- Needed: 600,000 a year, three per toy. One gear must serve at all three places of a reduction from a small motor.
- Each turns freely on a fixed 2 mm steel shaft, between bosses 7.3 mm apart.
- Datum: the face of the large wheel, 0.15 mm from its boss.
- Between two of these gears: shafts 10 mm apart, 3 to 1, each gear's large wheel offset 2.7 mm from the last one's.
- Input to the first: an 8-tooth pinion, module 0.5, profile shift +0.3, 9.5 mm away, ratio 3.75 to 1.
- Output from the last: a 30-tooth wheel, module 0.5, shift −0.3, 10 mm away, lying 3.8 to 6.0 mm from the datum. When its clutch slips, it slides 0.6 mm further, to 6.6 mm.
- Speed up to 2,000 rpm. The output wheel takes at most 75 mN m.
- Greased once, for life.

The neighbours and ratios lead to a 30-tooth wheel and a 10-tooth pinion of module 0.5. Ten teeth would be undercut at their roots, so the pinion has +0.3 of profile shift. The wheel has −0.3, which keeps the centres at 10 mm.

To fit all three places, the pinion must cover everything from 2.7 to 6.6 mm. It runs from the 2 mm wheel to 7 mm, which leaves 0.3 mm between the bosses.

The last pinion carries the most: 75 mN m/7.5 mm = 10 N. With a form factor of about 0.3, its teeth see 10/(2.2 × 0.5 × 0.3) = 30 MPa. Acetal takes that and runs well on steel, but at sharp tooth roots it would crack. So all roots have a radius of 0.1 mm, which fits in the 0.125 mm that the mating tips leave. The stress there peaks at about 1.7 × 30 = 51 MPa, under acetal's yield of about 65 MPa.

It is moulded with the parting at the wheel's face and gates in the web, so no tooth has a seam or gate mark. The bore is 2.1 mm, chamfered at both ends.

The part in build123d (millimetres):

```python
"""Compound gear."""

import math
from build123d import *

ON, ARC = "on a curve", "on an arc"
LOWER, UPPER = -1, 1
lead = 0.35  # lead-in of shafts and bores
module = 0.5
pinion_teeth = 10
wheel_teeth = 30
tooth_shift = 0.3
backlash = 0.09
tooth_root_r = 0.1  # acetal would crack at sharp roots; it fits in the 0.125 that the mating tips leave
wheel_wide = 2
pinion_wide = 5
shaft_d = 2
gear_play = 0.1  # on the diameter; with all play taken up, each mesh keeps a contact ratio of 1.05 or more


def polar(r, degrees, centre=(0, 0)):
    return centre[0] + r * math.cos(math.radians(degrees)), centre[1] + r * math.sin(math.radians(degrees))


def spot(axes, *values):
    """The point whose coordinates are given in the order of axes, such as "zxy"."""
    return Vector(*(values[axes.index(a)] for a in "xyz"))


def outline(points, axes, level, grow=0.0):
    """A closed wire through points (u, v) at a level, moved out by grow. A point marked ON or ARC lies on a curve between corners; the others are corners."""
    flat = [complex(*p[:2]) for p in points]
    turn = math.copysign(1, sum((a.conjugate() * b).imag for a, b in zip(flat, flat[1:] + flat[:1])))
    spots = []
    for a, b, c in zip(flat[-1:] + flat, flat, flat[1:] + flat[:1]):
        one, two = (-1j * turn * d / abs(d) for d in (b - a, c - b))
        b += grow * (one + two) / max(1 + (one.conjugate() * two).real, 0.3)
        spots.append(spot(axes, b.real, b.imag, level))
    corners = [k for k, p in enumerate(points) if len(p) == 2]
    if not corners:
        return Wire([Edge.make_spline(spots, periodic=True)])
    runs = [((spots * 2)[a : b + 1], (points * 2)[a + 1][-1]) for a, b in zip(corners, corners[1:] + [corners[0] + len(spots)])]
    return Wire([Edge.make_line(*run) if len(run) == 2 else Edge.make_three_point_arc(*run) if kind == ARC else Edge.make_spline(run) for run, kind in runs])


def spun(profile, origin, direction):
    """A profile of points (along, radius) revolved about an axis."""
    frame = Plane(origin, z_dir=direction)
    closed = [(profile[0][0], 0)] * bool(profile[0][1]) + list(profile) + [(profile[-1][0], 0)] * bool(profile[-1][1])
    return Solid.revolve(Face(frame.from_local_coords(outline(closed, "zxy", 0))), 360, Axis(origin, direction))


def cut(*tools):
    """Takes tools away from the piece that is being built."""
    add([solid for tool in tools for solid in tool.solids()], mode=Mode.SUBTRACT, clean=False)


def lead_in(at, axes, mouth, way, d, size=lead):
    """The chamfer of a bore that runs that way from its mouth."""
    return spun([(-0.1, d / 2 + size + 0.1), (size + 0.1, d / 2 - 0.1)], spot(axes, *at, mouth), spot(axes, 0, 0, way))


ALONG_Z = "xyz"


def teeth(count, shift):
    """The outline of an involute gear of 20 degrees, with a tooth on its x axis and its roots rounded."""
    pitch, angle = module * count / 2, math.radians(20)
    base, root, tip = pitch * math.cos(angle), pitch + module * (shift - 1.25), pitch + module * (shift + (1 if count >= pinion_teeth else 0.9))
    involute = lambda a: math.tan(a) - a
    half = lambda r: math.degrees((math.pi / 2 + 2 * shift * math.tan(angle) - backlash / module / 2) / count + involute(angle) - involute(math.acos(min(base / r, 1))))
    low = max(base, root + 0.02)
    flank = [(root, ()), *([(low, ())] if low > root + 0.05 else []), ((low + tip) / 2, (ON,)), (tip, ())]
    points = []
    for k in range(count):
        points += [polar(r, 360 * k / count - half(r)) + on for r, on in flank] + [polar(r, 360 * k / count + half(r)) + on for r, on in flank[::-1]]
    face = Face(outline(points, ALONG_Z, 0))
    return face.fillet_2d(tooth_root_r, [v for v in face.vertices() if math.hypot(v.X, v.Y) < root + 0.01])


long, bore = wheel_wide + pinion_wide, shaft_d + gear_play
with BuildPart() as gear:
    extrude(teeth(wheel_teeth, -tooth_shift), wheel_wide)
    extrude(teeth(pinion_teeth, tooth_shift), long)
    Cylinder(bore / 2, 20, mode=Mode.SUBTRACT)
    cut(lead_in((0, 0), ALONG_Z, 0, UPPER, bore), lead_in((0, 0), ALONG_Z, long, LOWER, bore))

result = gear.part
```
